Design the pad under the seat bones for a folding wheelchair. The rider weighs up to 100 kg and may sit for hours.

The pad lies on a flat aluminium pan, 358 mm wide, that starts 24 mm ahead of the seat hinge. A firmer cushion fills the rest of the pan and will be shaped round your outline.

When the chair folds, the backrest comes down on the seat. Its mesh starts 80 mm ahead of the hinge, at 11.4 mm above the pan, and rises from there toward the front. The pad mustn't press on it in storage.

Rain and spills happen, and the owner cleans the seat with a damp cloth.

Folded storage sets the thickness: 10 mm leaves 1.4 mm under the mesh at its lowest point. That is thin for a seat, so the foam must spread the load over a good area.

The pad runs from 24 to 200 mm ahead of the hinge and is 208 mm wide at the rear, 192 at the front. That is about 0.034 m², so the rider's full 1000 N would give 30 kPa on average. The peaks under the seat bones are higher still, as 10 mm of soft foam on a hard pan bottoms out there. Over hours that risks pressure sores, so the pad alone serves only for short rides: wheelchair cushions are usually 50 mm thick or more, and this one is 40 mm short of that. The folded mesh leaves no room for 40 mm more, so for longer sitting I ask the seat's designer to supply a loose pressure-relief cushion with the chair. It is 350 mm wide, to lie within the pan's 358 mm, 380 mm long and at least 50 mm thick, with a non-slip underside and a waterproof cover that wipes clean. The pad's flat top helps to carry it, and the owner lifts it off before folding. Whether that stays comfortable for hours, suits the armrests and footrest at the higher seat, and keeps the chair steady on slopes, is to be tested. The chair has no such cushion yet, and must get one before it is made.

I mould it in self-skinning polyurethane foam, softer than the cushion round it. The skin forms in the mould and wipes clean, so there is no sewn cover to soak up water. The front corners have a 60 mm radius and the upper edge is rounded by 3 mm, so no hard line meets the thighs. The underside is flat, for bonding to the pan.

CAD program (OpenSCAD, mm):

```openscad
// Rear pad. Softer foam under the rider's seat bones.

$fn = 96;

CUSHION_T = 10;
CUSHION_EDGE = 3;

FRONT_X = -24;
FRONT_Y = 104;
REAR_X = -200;
REAR_Y = 96;
REAR_R = 60;

eps = 0.001;

module rear_pad_outline() {
    // The sides taper towards the rear.
    slope = (FRONT_Y - REAR_Y) / (FRONT_X - REAR_X);
    taper = atan(slope);
    cx = REAR_X + REAR_R;
    cy = REAR_Y + REAR_R * slope - REAR_R / cos(taper);
    steps = $fn / 2;
    sweep = 90 - taper;

    polygon(concat(
        [[FRONT_X, -FRONT_Y], [FRONT_X, FRONT_Y]],
        [for (i = [0:steps])
            let (a = 90 + taper + sweep * i / steps)
            [cx + REAR_R * cos(a), cy + REAR_R * sin(a)]],
        [for (i = [0:steps])
            let (a = 180 + sweep * i / steps)
            [cx + REAR_R * cos(a), -cy + REAR_R * sin(a)]]
    ));
}

// A convex pad with its top edge rounded, mitred at the sharp front corners.
module pad(thickness, edge) {
    steps = $fn / 8;

    hull() {
        linear_extrude(height = thickness - edge)
            rear_pad_outline();
        for (i = [1:steps]) {
            a = 90 * i / steps;
            translate([0, 0, thickness - edge + edge * sin(a) - eps])
                linear_extrude(height = eps)
                    offset(delta = -edge * (1 - cos(a)))
                        rear_pad_outline();
        }
    }
}

pad(CUSHION_T, CUSHION_EDGE);
```
